Six leads leave a splash-proof electronics box in an artificial shin through one opening, which this seal has to fill. Heights are from the opening's lower edge.

- The opening is 25.6 mm wide at the bottom, 24.8 at the top and 7.4 high, in a wall about 1.2 mm thick. It looks downward in use.
- Inside the wall there is room 29 mm wide, from 2 mm below the lower edge to 8.6 mm above it.
- The lower edge belongs to the box and the rest of the opening to its lid, which comes down over the seal. Seal and lid are bedded in silicone.
- The leads are twisted: two of six AWG30 silicone cores, one of four and one of two; and one of five AWG32 PTFE cores and one of four.
- They flex at every step, and a pull on them must not reach the plugs inside.
- The plugs' housings go on after the leads are threaded.
- Sweat, rain and skin warmth.
- 1,500 a year.

EPDM stays soft in sweat and rain, and pressing gives the whole shape in one piece. The plug fills the opening's tapered outline and has 1 mm rounds at the top corners. It is not squeezed there, so the silicone closes the joint round it. It is 2.9 mm long, more than twice the wall, so it also supports the leads just outside.

Behind the wall sits a flange 1.1 mm thick and 26.6 x 9.4 mm. It overlaps the opening by 0.5 mm at the sides near the bottom and by 1 mm above and below. A pull on a lead draws it against the wall, but only if the lead can't slide in its hole, and the hole alone doesn't hold it: four PTFE cores of about 0.5 mm measure 1.2 mm across in a 1.3 mm hole, and five measure 1.35 mm in a 1.5 mm hole. Each lead is therefore tied tightly with lacing thread just behind the flange, with some slack between the tie and the plug. Thread 0.4 mm thick makes the four PTFE cores 2 mm across and the five 2.15 mm, too wide for their holes.

Each lead has its own round hole, from 1.3 to 2.3 mm to suit its bundle. A single slot would leave gaps between the leads. The round holes alone would still leave channels between the cores: two round cores fill at most half of a hole, and four to six about two thirds, so water could creep in along them. Neutral-cure silicone therefore fills each hole, round and between the cores. Each lead is threaded 5 mm too far and tied, silicone is worked between its cores from the tie to the flange, and the lead is drawn back until the tie meets the flange. Silicone doesn't stick to the PTFE cores, so there it only blocks the channels, which is enough against splashes. The holes lie in one row at 3.7 mm height, with at least 2.1 mm of rubber between them. They need no slits, since the leads are threaded before their plugs go on. The mould parts at the flange.

The part in CadQuery (millimetres):

```python
"""Lead seal. Fills the box's opening, with a hole for each of the six leads. x runs into the box, z up from the opening's lower edge.
Each lead is tied behind the flange, and silicone fills its hole round and between the cores."""

import cadquery as cq

SEAL_MOUTH, SEAL_MOUTH_RADIUS = [(-12.8, 0), (12.8, 0), (12.4, 7.4), (-12.4, 7.4)], 1
SEAL_FLANGE, SEAL_X, SEAL_HOLE_Z = (26.6, 9.4, 1), (-1, 1.9, 3), 3.7
SEAL_HOLES = {"J4": (-10.2, 1.3), "J3": (-6.2, 2.3), "J7": (-2, 1.4), "J6": (2, 1.9), "J5": (5.8, 1.5), "J2": (9.8, 2.3)}  # y, diameter


def seal_mouth():
    return (
        cq.Workplane("YZ", origin=(SEAL_X[0], 0, 0))
        .polyline(SEAL_MOUTH)
        .close()
        .extrude(SEAL_X[1] - SEAL_X[0])
        .edges("|X")
        .edges(">Z")
        .fillet(SEAL_MOUTH_RADIUS)
    )


length, width, radius = SEAL_FLANGE
flange = (
    cq.Workplane("YZ", origin=(SEAL_X[1], 0, SEAL_HOLE_Z))
    .rect(length, width)
    .extrude(SEAL_X[2] - SEAL_X[1])
    .edges("|X")
    .fillet(radius)
)

seal = seal_mouth().union(flange)
for y, diameter in SEAL_HOLES.values():
    seal = seal.cut(
        cq.Workplane("YZ", origin=(0, y, SEAL_HOLE_Z))
        .circle(diameter / 2)
        .extrude(SEAL_X[2], both=True)
    )

result = seal
```
